Each slot of a motor core needs something to keep the winding off the steel: 36 slots, 100 motors, so 3,600 a year.

Take the motor's axis as datum. A slot runs from radius 83.2 mm, where it is 6.7 mm wide, to radius 107.5 mm, where it is 11.0 mm wide, with straight sides. The core with its end plates is 73 mm long, and each end plate is a 1.5 mm insulator. Two coil sides lie in the slot, each a column of seven 3.2 mm bundles. They are wound in through a 3.5 mm opening at the outside. A flat wedge is pushed in last, its inner face at radius 106.45 mm.

The winding works at up to 400 V and an estimated 145 °C, and is dipped in resin. There is no room to spare beside the innermost bundles: they leave about 0.35 mm to each tooth, and only 0.25 mm in the 12 slots where a 0.2 mm separator stands between two phases.

With 0.25 mm beside the innermost bundle in the tightest slots, the wall has to be a thin sheet: aramid-polyimide paper NHN, 0.2 mm thick. It is class H, made for 180 °C, folds cold and bonds well with the resin. A steel-rule die cuts the blanks cheaply, and a form gives the folds their 0.5 mm inside radius.

The liner is 79 mm long, so it stands 3 mm beyond each end plate. With the 1.5 mm plate and the paper's own edge, that makes 4.7 mm of surface between winding and steel.

It wraps the whole slot. Two flaps stay open for winding, then close over the coils under the wedge, with a 1 mm slit between them. From the slit to the tooth is 4.8 mm under the wedge, about as far as round the ends. The outside has 0.05 mm of play to the slot's flanks, which the resin fills.

The part in CadQuery (millimetres):

```python
"""Slot liner. Its two flaps close over the winding, under the wedge."""

import math
import cadquery as cq

GLUE_GAP = 0.05
CORE_L = 70
SLOTS = 36
TOOTH_W = 7.8
SLOT_FLOOR = 83.2
SLOT_DEPTH = 24.3
INSULATOR_T = 1.5
LINER_T, LINER_R, LINER_SLIT, WEDGE_T = 0.2, 0.5, 1, 1
LINER_OVERHANG = 3  # beyond each end insulator: 4.7 of creepage from the winding to the steel
SLOT_PITCH = 360 / SLOTS
SLOT_ROOF = SLOT_FLOOR + SLOT_DEPTH
WEDGE_R = SLOT_ROOF - WEDGE_T - GLUE_GAP
LINER_FLOOR, LINER_TOP = SLOT_FLOOR + GLUE_GAP, WEDGE_R - GLUE_GAP
PACK_L = CORE_L + 2 * INSULATOR_T
LINER_L = PACK_L + 2 * LINER_OVERHANG


def slot_half_width(radius, inset=0.0):
    """From a slot's middle to the tooth's flank, or to a line inset from the flank."""
    half = math.radians(SLOT_PITCH / 2)
    return radius * math.tan(half) - (TOOTH_W / 2 + inset) / math.cos(half)


def slot_room(floor, roof, inset=0.0):
    low, high = slot_half_width(floor, inset), slot_half_width(roof, inset)
    return [(floor, -low), (roof, -high), (roof, high), (floor, low)]


outside = (
    cq.Workplane("XY")
    .polyline(slot_room(LINER_FLOOR, LINER_TOP, GLUE_GAP))
    .close()
    .extrude(LINER_L)
    .edges("|Z")
    .fillet(LINER_R + LINER_T)
)
slit = cq.Workplane("XY").center(LINER_TOP, 0).rect(4 * LINER_T, LINER_SLIT).extrude(LINER_L)
inside = (
    cq.Workplane("XY")
    .polyline(slot_room(LINER_FLOOR + LINER_T, LINER_TOP - LINER_T, GLUE_GAP + LINER_T))
    .close()
    .extrude(LINER_L)
    .edges("|Z")
    .fillet(LINER_R)
)

result = outside.cut(slit).cut(inside)
```
